- A cover on top of a survey boat's cabin. It closes a window over the satellite receiver, and the receiver hangs from its underside.
- Datum: the cabin's flat top, z = 0; centre line x = 0; y aft from the back edge of the raised roof.
- Window: 40 wide, y = 5 to 29.
- Receiver: 20 × 20 × 12 mm, 9 g, fixed at the middle of the window with its antenna upward. It must see the sky through the cover.
- Raised roof: 112 wide, ends at y = 0.
- Flat top: half width 70 from y = −21 to −1, narrowing to 59 at y = 34.
- Rain and sun; 10 a year.

The cover sits between the receiver and the satellites, so metal and carbon-filled plastic are out. PETG, 2 mm thick, lets the signal through and carries 9 g easily. It is printed flat, which gives a level glue face and a level seat for the receiver.

The window alone needs only a small patch. The plate instead follows the whole flat top, about 1 mm in from its edges, which makes a wide glue joint at the sides. At the front and back the joint over the window is narrow, 4 to 5 mm, because the roof and the edge of the top leave no more.

A cut-out 112.4 mm wide takes the back of the raised roof with 0.2 mm of gap on three sides. The two ears beside the roof locate the cover, so no pins are needed.

CAD program (build123d, mm):

```python
"""Antenna cap. y runs aft from the boat's nose: the back edge of the raised roof, y = 0 in the brief, lies at y = 385 here."""

from build123d import *

FIT = 0.2
TOWER_BACK = 385
ROOF_EAVE = (56, 42, TOWER_BACK)
CAP_T = 2
CAP = [(69, 365), (69, 383), (59, 418)]


def both(half):
    """An outline from its port half."""
    return [*half, *[(-x, y) for x, y in reversed(half)]]


with BuildPart() as cap:
    with BuildSketch():
        Polygon(*both(CAP), align=None)
        with Locations((0, TOWER_BACK + FIT)):
            Rectangle(2 * (ROOF_EAVE[0] + FIT), 40, align=(Align.CENTER, Align.MAX), mode=Mode.SUBTRACT)
    extrude(amount=CAP_T)

result = cap.part
```
